Job: carry thrust from a roller set inside an actuator to the customer's slide. Datum is the middle of the roller set, forward positive.

The set has an 8 mm bore and fills -19.8 to 19.8. Two 2 x 2 x 16 mm keys, end to end about the datum, stop it from turning. A 1.5 mm washer lies in front of it. An M8 x 1 nut, 5.5 mm long, clamps it from behind with about 6.9 kN.

Ahead, the rod slides in a 12.82 mm bronze bore, a seal and a wiper for 12.7 mm, at up to 0.85 m/s. Dust and water reach it. A 7.1 mm thick clamp with an 11.2 mm seat grips it from 206.0 to 213.1; two lands 10 mm apart in the front of that seat key it. From 213.1 on, the customer needs an M8 x 1 end, 20.7 mm long.

Loads: 1,417 N either way, 2.55 N m, and 11.3 N m of bending at the clamp. 1,500 a year.

The running length decides the material: it must be hard and smooth for the seals, and it gets wet. C45 can be induction-hardened, ground and hard-chromed there, while the ends stay machinable. Both ends are turned and milled first.

The 12.7 mm length begins at 21.3, where its shoulder backs the washer. Behind it a 7.97 mm tail carries the set, with one 32.2 mm keyway for both keys. The tail's thread ends at -26.0, so it passes right through the nut.

The thinnest sections are the 6.6 mm thread reliefs. The nut's 6.9 kN gives about 200 MPa in the rear one; the thrust gives 41 MPa in the front one.

For the clamp the rod steps down to 11.2 mm, where 11.3 N m of bending gives roughly 80 MPa before the flats are counted. Two flats, 9.5 mm across and 5.1 mm long, face the lands with 0.25 mm each side. The whole rod is 259.8 mm long.

The part in CadQuery (millimetres):

```python
"""Output rod."""

import cadquery as cq

STROKE = 152.4
OVERTRAVEL = 1.5  # at each end of the stroke, before a bumper touches
TRAVEL = STROKE + 2 * OVERTRAVEL
CHAMFER = 0.5
EDGE_BREAK = 0.3
RELIEF_WIDTH = 2
RELIEF_DEPTH = 0.7
SCREW_THREAD_LENGTH, NECK_LENGTH, GEAR_WIDTH = 20, 1.5, 5
SCREW_HALF = SCREW_THREAD_LENGTH / 2 + NECK_LENGTH
CARRIER_WIDTH = 3
CARRIER_FLOAT = 0.15
GEAR_LENGTH = GEAR_WIDTH + CARRIER_WIDTH + 2 * CARRIER_FLOAT
STACK_HALF = SCREW_HALF + GEAR_LENGTH
WASHER_THICK = 1.5
BUMPER_THICK = 6
BUMPER_SQUEEZE = 2
WASHER_HUB = BUMPER_THICK - BUMPER_SQUEEZE
BUMPER_SEAT = STACK_HALF + WASHER_THICK
SET_HALF = BUMPER_SEAT + BUMPER_THICK
KEY, KEY_LENGTH, KEY_SUNK = 2, 16, 1.2
KEYWAY_LENGTH = 2 * KEY_LENGTH + 0.2
FACE_FLOOR = -5
HOME_X = FACE_FLOOR - SET_HALF - TRAVEL
ROD_PROJECTION = 25.4
ROD_D, ROD_STEP_D, ROD_FLATS, ROD_FLAT_LENGTH, ROD_END, ROD_END_LENGTH = 12.7, 11.2, 9.5, 5.1, 8, 20.7
TAIL_BORE, TAIL_PLAY = 8, 0.03
END_WASHER_HEIGHT = WASHER_THICK + WASHER_HUB
TAIL_Z = -STACK_HALF - END_WASHER_HEIGHT - RELIEF_DEPTH  # threaded M8 x 1 for the nut behind the set
TAIL_RELIEF_Z = CHAMFER - STACK_HALF
ROD_SHOULDER_Z = ROD_PROJECTION - HOME_X
ROD_TIP_Z = ROD_SHOULDER_Z + ROD_END_LENGTH
ARM_THICK = 7.1


def revolved(*points):
    """A closed (radius, z) outline, revolved about Z."""
    return cq.Workplane("XZ").polyline(points).close().revolve(360, (0, 0, 0), (0, 1, 0))


def band(inner_d, outer_d, z, width):
    """A plain ring or groove that starts at z."""
    return revolved((inner_d / 2, z), (outer_d / 2, z), (outer_d / 2, z + width), (inner_d / 2, z + width))


def top_plane(height, z):
    """A plane that faces the top, with its x toward the front."""
    return cq.Plane(origin=(0, height, z), xDir=(0, 0, 1), normal=(0, 1, 0))


def to_axis(profile):
    """The solid between a profile and the axis."""
    return revolved((0, profile[0][1]), *profile, (0, profile[-1][1]))


TAIL_R, ROD_STEP_Z = (TAIL_BORE - TAIL_PLAY) / 2, ROD_SHOULDER_Z - ARM_THICK
TAIL_END = [(TAIL_BORE / 2 - RELIEF_DEPTH, TAIL_Z), (TAIL_BORE / 2, TAIL_Z + RELIEF_DEPTH), (TAIL_BORE / 2, TAIL_RELIEF_Z)]
ROD_TAIL = [(TAIL_R, TAIL_RELIEF_Z + RELIEF_WIDTH), (TAIL_R, BUMPER_SEAT), (ROD_D / 2 - EDGE_BREAK, BUMPER_SEAT), (ROD_D / 2, BUMPER_SEAT + EDGE_BREAK)]
ROD_NOSE = [(ROD_END / 2 - RELIEF_DEPTH, ROD_TIP_Z), (ROD_END / 2, ROD_TIP_Z - RELIEF_DEPTH), (ROD_END / 2, ROD_SHOULDER_Z), (ROD_STEP_D / 2 - EDGE_BREAK, ROD_SHOULDER_Z),
            (ROD_STEP_D / 2, ROD_SHOULDER_Z - EDGE_BREAK), (ROD_STEP_D / 2, ROD_STEP_Z), (ROD_D / 2 - EDGE_BREAK, ROD_STEP_Z), (ROD_D / 2, ROD_STEP_Z - 1)]

flats = (
    cq.Workplane("XY", origin=(0, 0, ROD_SHOULDER_Z))
    .rarray(1, ROD_FLATS + ROD_D, 1, 2)
    .rect(ROD_D, ROD_D)
    .extrude(-ROD_FLAT_LENGTH)
)
keyway = cq.Workplane(top_plane(TAIL_BORE / 2 - KEY_SUNK, 0)).slot2D(KEYWAY_LENGTH, KEY).extrude(KEY)

result = (
    to_axis(TAIL_END + ROD_TAIL + ROD_NOSE[::-1])
    .cut(band(ROD_END - 2 * RELIEF_DEPTH, ROD_D, ROD_SHOULDER_Z, RELIEF_WIDTH))
    .cut(band(TAIL_BORE - 2 * RELIEF_DEPTH, ROD_D, TAIL_RELIEF_Z, RELIEF_WIDTH))
    .cut(flats)
    .cut(keyway)
)
```
